A benchtop gantry stands on four risers, and this piece closes both ends of each: the same part is foot on the optical table and cap under a linear stage, 1,200 a year. From the centre of the 50 × 50 mm column between them, the column's M6 threads lie at (±12.5, ±12.5) mm, the usable M6 table holes at (±25, ±37.5), and the stage's M6 screws at (±12.5, ±25), entering 6 mm from above; table and stage both need a flat face with nothing standing proud. A riser carries up to 270 N down or 60 N of lift, with up to 17 N m of sideways bending, indoors and dry.

One piece for both ends means that all three hole patterns go into it. I mill it from 6061 plate, 65 × 90 × 10 mm, with every hole cut from the outer face in one set-up, and anodise it.

The 90 mm length follows from the table holes. At 37.5 mm from the centre, a 10 mm screw head clears the column by 7.5 mm, so a key reaches it, and 4.2 mm of plate remains outside the hole.

The column screws have low heads 4 mm high in counterbores 4.5 mm deep, so they stay under the flat face and keep 5.5 mm of metal beneath them. The stage's screws find threads through the full 10 mm, more than the 6 mm they enter. Four more M6 threads lie at (±12.5, ±37.5). The corners are cut by 4 mm.

The model, in build123d:

```python
"""Riser plate. Foot and cap alike; z = 0 lies on the column."""

from build123d import *

CLEAR = {1.6: 1.8, 2: 2.4, 2.5: 2.9, 3: 3.4, 6: 6.6}
M6_CBORE, LOW_CBORE_DEEP = 11, 4.5
GRID = 25  # optical table: M6 on a 25 mm grid
FOOT_W, FOOT_L, FOOT_T, FOOT_CORNER = 65, 90, 10, 4


def four(x, y):
    return [(-x, -y), (x, -y), (x, y), (-x, y)]


CORE_HOLES = four(GRID / 2, GRID / 2)
TABLE_HOLES = four(GRID, 1.5 * GRID)
FOOT_TAPS = four(GRID / 2, GRID) + four(GRID / 2, 1.5 * GRID)


def both_sides(right):
    return right + [(-c[0], *c[1:]) for c in reversed(right)]


def octagon(w, h, corner, *radius):
    x, y = w / 2, h / 2
    return both_sides([(x - corner, -y, *radius), (x, corner - y, *radius), (x, y - corner, *radius), (x - corner, y, *radius)])


def outline(corners, plane=Plane.XY):
    """A sketch through the corners, rounded where they have a radius."""
    with BuildSketch(plane) as sketch:
        with BuildLine():
            Polyline(*[c[:2] for c in corners], close=True)
        make_face()
        for x, y, radius in [c for c in corners if len(c) == 3]:
            fillet(sketch.vertices().sort_by_distance((x, y, 0))[0], radius)
    return sketch.sketch


def on_face(z, points, up=1):
    """Places for holes in the face at height z that looks up or down."""
    return Locations(*[Location((x, y, z), (0 if up > 0 else 180, 0, 0)) for x, y in points])


with BuildPart() as plate:
    extrude(outline(octagon(FOOT_W, FOOT_L, FOOT_CORNER)), FOOT_T)
    with on_face(FOOT_T, CORE_HOLES):
        CounterBoreHole(CLEAR[6] / 2, M6_CBORE / 2, LOW_CBORE_DEEP)
    with on_face(FOOT_T, TABLE_HOLES):
        Hole(CLEAR[6] / 2)
    with on_face(FOOT_T, FOOT_TAPS):
        Hole(6 / 2)

result = plate.part
```
